Close the gear case of a small track drive; 60,000 a year. Origin: middle of the track, x along it, y up, z inboard.

The housing ends at z 25.5, with screw pilots for 2.2 at (25, 11.75), (54, 19.3), (80, -4.3) and locating holes Ø2.06 at (33, 18.5), (72, -3.6).

Half in the housing, half in your part, on the axis y 11.75, z 25.5: motor Ø24.4 x 30.8 from x 61, boss Ø6.4, with an encoder on its tail; worm Ø7, x 40 to 50; bearing Ø7 x 3, x 31 to 34, thrust 21 N both ways; behind it a clip Ø4.5 and the worm's end, which reaches x 29.5. The worm wheel, Ø18.5, ends at z 28 on a Ø3 shaft at (45.15, 0) that ends at z 30.65.

Below y -8 the case passes an opening, x 32.7 to 57.6, that ends at z 32.3. Foam round it must be pressed from y -7.1, out to z 36.5. Keep grease in.

This part is the second half of every seat on the worm's axis, so it must be stiff and land exactly. I mould it in PA6-GF30, with two 2 mm dowels that enter the housing's holes by 3 mm before the screws clamp it.

The motor's bed is 24.5 mm wide for a can of 24.4. The bearing's seat is 3.06 mm wide for 3 mm, so the thrust of 21 N goes into the case with hardly any play. The wall behind the motor is open at the encoder.

Over the gears the roof is 2 mm thick and ends at z 32, which passes the opening with 0.3 mm to spare. A boss inside it holds the shaft's last 2.3 mm; its face, 0.3 mm from the worm wheel, limits the wheel's float. A flange with its lower face at y -7.1 runs out to z 36.5 and presses the foam. The screw heads sit on bosses beside the case, 3 mm over the joint.

CAD program (FreeCAD, mm):

```python
"""Gear cover."""

import math
import FreeCAD as App
import Part
from FreeCAD import Vector

DRAFT = 1
RIB_DRAFT = 0.6
SMALL_BOSS_D = 5
SMALL_CLEAR_D = 2.6
LUG_T = 2
PIN_D = 3
PAN_Z = 8
TRACK_D = 32
TRACK_PITCH = 5
TRACK_TEETH = 54
WHEEL_TEETH = 18
TRACK_TENSION = 0.3  # added between the axles: it takes up their play of 0.2, and stretches the cords by 0.07 %
AXLE_X = (TRACK_TEETH - WHEEL_TEETH) * TRACK_PITCH / 4 + TRACK_TENSION / 2
AXLE_Z = TRACK_D / 2
HOUSING_WALL = 2
FLANGE_Y = PAN_Z + 0.9 - AXLE_Z
FLANGE_W = 4.5
MODULE = 0.5
WORM_WHEEL_TEETH = 35
GEARBOX_R = 14.5
GEAR_ROOM_R = 12.8
GEAR_W = 5
WORM_PITCH_D = 6
WORM_Z = 25.5
WORM_END = 58.5
WORM_THREAD = (8.5, 18.5)
WORM_L = 29
BEARING_AT, BEARING_D, BEARING_W, BEARING_LIP_D = 24.5, 7, 3, 5.8  # ball bearing 683, which takes the worm's thrust both ways
WORM_Y = (MODULE * WORM_WHEEL_TEETH + WORM_PITCH_D) / 2
WORM_D = WORM_PITCH_D + 2 * MODULE
MOTOR_X = 61
MOTOR_D = 24.4
MOTOR_L = 30.8
MOTOR_BOSS_D = 6.4
GEAR_SCREWS, GEAR_COVER_Z = [(25, WORM_Y), (54, 19.3), (80, -4.3)], 32
GEAR_DOWELS, DOWEL_D = [(33, 18.5), (72, -3.6)], 2


def within(limits, by):
    return limits[0] + by, limits[1] - by


def pegs(places, d, z0, z1, draft=DRAFT):
    """Round features that are d across at z0 and narrow toward z1."""
    r, h = d / 2, abs(z1 - z0)
    tip = r - h * math.tan(math.radians(draft))
    return [Part.makeCone(r, tip, h, Vector(x, y, z0), Vector(0, 0, z1 - z0)) for x, y in places]


def holes(places, d, z0, z1):
    return [Part.makeCylinder(d / 2, z1 - z0, Vector(x, y, z0)) for x, y in places]


def bore(d, start, z0, z1):
    """A hole on the worm's axis, from z0 to z1 as measured from start toward -x."""
    return Part.makeCylinder(d / 2, z1 - z0, Vector(start - z0, WORM_Y, WORM_Z), Vector(-1, 0, 0))


def rectangle(xs, ys, z, r=0):
    """The outline of a rectangle at height z, with corners of radius r."""
    (x0, x1), (y0, y1) = within(xs, r), within(ys, r)
    corners = [(x1, y1), (x0, y1), (x0, y0), (x1, y0)]
    if not r:
        points = [Vector(x, y, z) for x, y in corners]
        return Part.makePolygon(points + points[:1])
    arcs = [Part.makeCircle(r, Vector(x, y, z), Vector(0, 0, 1), 90 * i, 90 * i + 90) for i, (x, y) in enumerate(corners)]
    edges = []
    for arc, following in zip(arcs, arcs[1:] + arcs[:1]):
        start = arc.valueAt(arc.LastParameter)
        end = following.valueAt(following.FirstParameter)
        edges += [arc, Part.makeLine(start, end)]
    return Part.Wire(edges)


def slab(xs, ys, z0, z1, draft=DRAFT, r=0):
    """A rectangular feature that has these limits at z0 and narrows toward z1."""
    inset = abs(z1 - z0) * math.tan(math.radians(draft))
    base = rectangle(xs, ys, z0, r)
    top = rectangle(within(xs, inset), within(ys, inset), z1, r - inset if r else 0)
    return Part.makeLoft([base, top], True, True)


MOTOR_BED = WORM_Y - MOTOR_D / 2 - 0.05, WORM_Y + MOTOR_D / 2 + 0.05
MOTOR_BOX = (MOTOR_X - 2, MOTOR_X + MOTOR_L + 2), within(MOTOR_BED, -1.85)
BEARING_BOX = (WORM_END - WORM_L - 2.3, WORM_END - BEARING_AT + 3), (WORM_Y - BEARING_D / 2 - 1.9, WORM_Y + BEARING_D / 2 + 1.9)
WORM_ROOM = (WORM_END - WORM_THREAD[1] - 1.5, MOTOR_X - 2), (4.4, WORM_Y + WORM_D / 2 + 0.8)
GEAR_FLANGE = (AXLE_X - GEARBOX_R - 2, AXLE_X + GEARBOX_R + 2), (FLANGE_Y, FLANGE_Y + LUG_T + 0.2)


def gear_case(z0, gears_end, motor_end):
    """The outside of one half of the gear case, from z0 on."""
    case = pegs([(AXLE_X, 0)], 2 * GEARBOX_R, z0, gears_end, RIB_DRAFT)[0]
    for part in (
        slab((WORM_ROOM[0][0] - 2, MOTOR_X), (2.5, WORM_ROOM[1][1] + 1.9), z0, gears_end, RIB_DRAFT, r=1),
        slab(*BEARING_BOX, z0, gears_end, RIB_DRAFT, r=1),
        slab(*MOTOR_BOX, z0, motor_end, RIB_DRAFT, r=1.5),
    ):
        case = case.fuse(part).removeSplitter()
    return case


def encoder_opening(side):
    return slab((MOTOR_X + MOTOR_L - 1, MOTOR_X + MOTOR_L + 3), within(MOTOR_BED, 3), WORM_Z, WORM_Z + side * 9.5, draft=3)


def motor_bed(case, side):
    """Cuts the motor's bed and the seat of the worm's bearing into one half of the gear case."""
    for tool in (
        slab((MOTOR_X - 0.1, MOTOR_X + MOTOR_L + 0.2), MOTOR_BED, WORM_Z, WORM_Z + side * (MOTOR_D / 2 + 0.05), RIB_DRAFT),
        encoder_opening(side),
        bore(MOTOR_BOSS_D + 0.1, MOTOR_X, -1, 2.6),
        bore(BEARING_LIP_D, WORM_END, WORM_THREAD[1], WORM_L + 0.5),
        bore(BEARING_D, WORM_END, BEARING_AT - 0.03, BEARING_AT + BEARING_W + 0.03),
    ):
        case = case.cut(tool)
    return case


floor = GEAR_COVER_Z - HOUSING_WALL
cover = gear_case(WORM_Z, GEAR_COVER_Z, WORM_Z + MOTOR_D / 2 + HOUSING_WALL)
cover = cover.fuse(slab(*GEAR_FLANGE, WORM_Z, GEAR_COVER_Z + FLANGE_W, RIB_DRAFT)).removeSplitter()
cover = cover.fuse(pegs(GEAR_SCREWS, SMALL_BOSS_D + 0.6, WORM_Z, WORM_Z + 3, RIB_DRAFT)).removeSplitter()
cover = cover.fuse(pegs(GEAR_DOWELS, DOWEL_D + 2.5, WORM_Z, WORM_Z + 2, RIB_DRAFT)).removeSplitter()
for x, y in GEAR_DOWELS:
    shank = Part.makeCone(DOWEL_D / 2, DOWEL_D / 2 - 0.03, 2.5, Vector(x, y, WORM_Z), Vector(0, 0, -1))
    tip = Part.makeCone(DOWEL_D / 2 - 0.03, DOWEL_D / 2 - 0.4, 0.5, Vector(x, y, WORM_Z - 2.5), Vector(0, 0, -1))
    cover = cover.fuse(shank.fuse(tip)).removeSplitter()
cover = cover.cut(pegs(GEAR_SCREWS, SMALL_BOSS_D - 0.4, GEAR_COVER_Z + 10, WORM_Z + 3, RIB_DRAFT))
cover = cover.cut(pegs([(AXLE_X, 0)], 2 * GEAR_ROOM_R, WORM_Z, floor, RIB_DRAFT))
cover = cover.cut(slab(*WORM_ROOM, WORM_Z, floor, RIB_DRAFT))
cover = motor_bed(cover, 1).removeSplitter()
cover = cover.fuse(pegs([(AXLE_X, 0)], 7, floor + 0.5, WORM_Z + GEAR_W / 2 + 0.3)).removeSplitter()
cover = cover.cut(holes([(AXLE_X, 0)], PIN_D + 0.05, WORM_Z, floor + 0.8))
cover = cover.cut(holes(GEAR_SCREWS, SMALL_CLEAR_D, WORM_Z, GEAR_COVER_Z))

result = cover.removeSplitter()
Part.show(result)
```
